Pellets for the printer are stored in a round hopper on its side. Its upper part is a shell 318 mm across, made of 1 mm stainless sheet; below is a neck with a 117 mm bore. Design the piece that leads from one to the other. It stands on a flat ring, 117 mm inside and 136 mm outside, and the shell's lower edge is 134 mm above that ring. The pellets measure 2 to 5 mm, and some contain glass. They must run out completely by their own weight. Full, the hopper puts about 200 N on the neck. It is in plain view of the customer, in an ordinary workshop. At 120 a year we pay for no moulds, casting patterns or press tools.

A cone that empties itself needs a steep, smooth wall. This one widens from 119.5 to 318 mm over a height of 133 mm, a slope of atan(133 / 99) = 53°. Loose pellets come to rest at about 35°, so none should stay behind on the slope.

It is spun from 1 mm stainless 304 over a turned former, trimmed at both ends and polished. Spinning needs no press tool and leaves no seam, as a rolled cone would have.

At the bottom, the slope runs straight down to a 117 mm hole, which matches the ring's bore. A flat lip 2.5 mm wide would lie better on the ring, but it would keep the hopper from emptying itself: about 1 mm of its upper face would lie level before the bend begins, and pellets of every size could come to rest there. So the foot is only cut flat, which makes it 1 / sin 53° = 1.25 mm wide, and it is welded to the ring round the outside. At the top, the edge is square to the slanted wall. Its inner corner meets the shell, and a groove of 0.7 mm stays open on the outside for the weld.

The sheet is as thick as the shell's, which suits that weld. The load asks for far less: 200 / (π x 119.5 x sin 53°) = 0.67 MPa.

The part in OpenSCAD (millimetres):

```openscad
// Hopper cone.

$fn = 360;

HOPPER_D = 318;
HOPPER_T = 1;
HOPPER_CONE_Z = 1082;
NECK_D = 120;
NECK_TOP = 948;
NECK_WALL = 1.5;
SEAM_GAP = 0.7; // left open on the outside, under the shell: the cone's slanted top edge meets it at the inside corner

hole = NECK_D - 2 * NECK_WALL;
large = HOPPER_D;
height = HOPPER_CONE_Z - NECK_TOP - SEAM_GAP;

// The inner face runs straight down to the neck's bore, so that no pellet comes to rest. The foot is cut flat.
run = (large - hole) / 2;
slope = atan2(height, run) + asin(HOPPER_T / norm([run, height]));
heel = hole / 2 + HOPPER_T / sin(slope);
rim = [large / 2 - HOPPER_T * sin(slope), height + HOPPER_T * cos(slope)];

// An outline in (radius, z), to revolve about Z.
module half_section() {
    polygon([[hole / 2, 0], [heel, 0], [large / 2, height], rim]);
}

rotate_extrude()
    half_section();
```
